A turning cabinet shelf is clamped between a hub below and this part above, which is also the upper of the two bearings that keep the shelf level on a fixed, zinc-plated 25 mm pole. With the shelf's top face as datum, the hub's spigot, 31.5 mm across, stands 8 mm proud round the pole, the lower bearing is centred 49 mm below, and four 4.2 mm screws come through at 48 mm radius, at 0, 90, 180 and 300°. The worst load is 100 N on the shelf, 378 mm from the pole; a loose mat with a 116 mm hole lies round the part, which runs without grease, and 100,000 are needed a year.

Height is what keeps the bearing forces low. The load tilts the shelf with 37.8 N·m, and a 60 mm tall cap puts its bearing 104 mm above the lower one: 363 N on each. At half the height it would be about 510 N.

Only the top 10 mm of the bore, 25.3 mm across, touches the pole, at 363 / (25 x 10) = 1.5 MPa. Below that the bore widens to a seat that centres the cap on the spigot. Polyamide runs dry on the plated pole at this pressure, and the open shape moulds without slides.

The side force bends the sleeve at its foot by 363 x 55 = 20 N·m. Twelve ribs carry this out to a 3 mm flange, 112 mm across, that fits inside the mat's hole. The ribs are set 15° round so that they miss the 4.5 mm screw holes.

CAD program (FreeCAD, mm):

```python
"""Hub cap. Sits on the hub's spigot and clamps the tray; the land at its top is the upper bearing, which takes a one-sided load."""

import math

import FreeCAD as App
import Part
from FreeCAD import Vector

POLE_D = 25
WALL, RIB, DRAFT, ROOT_R, POLE_BORE, LAND = 3, 2.2, 0.6, 1, POLE_D + 0.3, 10  # mouldings
HUB_RIBS = 12
CAP_D, CAP_H, CAP_SPIGOT, TRAY_HOLE = 112, 60, 8, 32
SPIGOT_R = TRAY_HOLE / 2 - 0.15
HUB_SCREW_R = 48
HUB_SCREW_HOLE = 4.5
HUB_SCREW_ANGLES = (0, 90, 180, 300)
AXIS = Vector(0, 0, 1)


def round_axis(radius, angles):
    return [(radius * math.cos(math.radians(angle)), radius * math.sin(math.radians(angle))) for angle in angles]


HUB_HOLES = round_axis(HUB_SCREW_R, HUB_SCREW_ANGLES)


def revolved(section, roots=()):
    """A round moulding from its half section as (radius, z); the corners listed in roots are filleted."""
    half = Part.Face(Part.makePolygon([Vector(r, 0, z) for r, z in [*section, section[0]]]))
    solid = half.revolve(Vector(0, 0, 0), AXIS, 360)
    edges = [
        edge
        for edge in solid.Edges
        if isinstance(edge.Curve, Part.Circle)
        and any(
            abs(edge.Curve.Radius - section[n][0]) < 1e-6 and abs(edge.Curve.Center.z - section[n][1]) < 1e-6
            for n in roots
        )
    ]
    return solid.makeFillet(ROOT_R, edges) if edges else solid


bore, seat, rim = POLE_BORE / 2, SPIGOT_R, CAP_D / 2

# One drafted rib along X, trimmed to its outline at each position
foot = (RIB + 0.4) / 2
tip = foot - CAP_H * math.tan(math.radians(DRAFT))
rib_end = Part.makePolygon([
    Vector(bore, -foot, 1),
    Vector(bore, foot, 1),
    Vector(bore, tip, 1 + CAP_H),
    Vector(bore, -tip, 1 + CAP_H),
    Vector(bore, -foot, 1),
])
rib = Part.Face(rib_end).extrude(Vector(rim - bore, 0, 0))
outline = revolved([(seat + 1, 0), (rim - 2, 0), (rim - 2, WALL), (bore + 2, CAP_H - 1), (bore + 1, CAP_H - 1), (seat + 1, CAP_SPIGOT)])
ribs = [
    rib.rotated(Vector(0, 0, 0), AXIS, (n + 0.5) * 360 / HUB_RIBS).common(outline)
    for n in range(HUB_RIBS)
]

cap = revolved([(seat, 0), (rim, 0), (rim - 0.1, WALL), (seat + WALL, WALL), (bore + WALL - 0.5, CAP_H), (bore + 0.1, CAP_H),
                (bore, CAP_H - LAND), (seat - 0.1, CAP_SPIGOT + 1)], roots=[3])
# Turn the seam under a rib, so that the root fillet is one face between ribs
cap = cap.rotated(Vector(0, 0, 0), AXIS, 180 / HUB_RIBS)
cap = cap.multiFuse(ribs)

holes = [Part.makeCylinder(HUB_SCREW_HOLE / 2, CAP_H, Vector(x, y, 0)) for x, y in HUB_HOLES]
cap = cap.cut(holes).removeSplitter()

result = cap
Part.show(result)
```
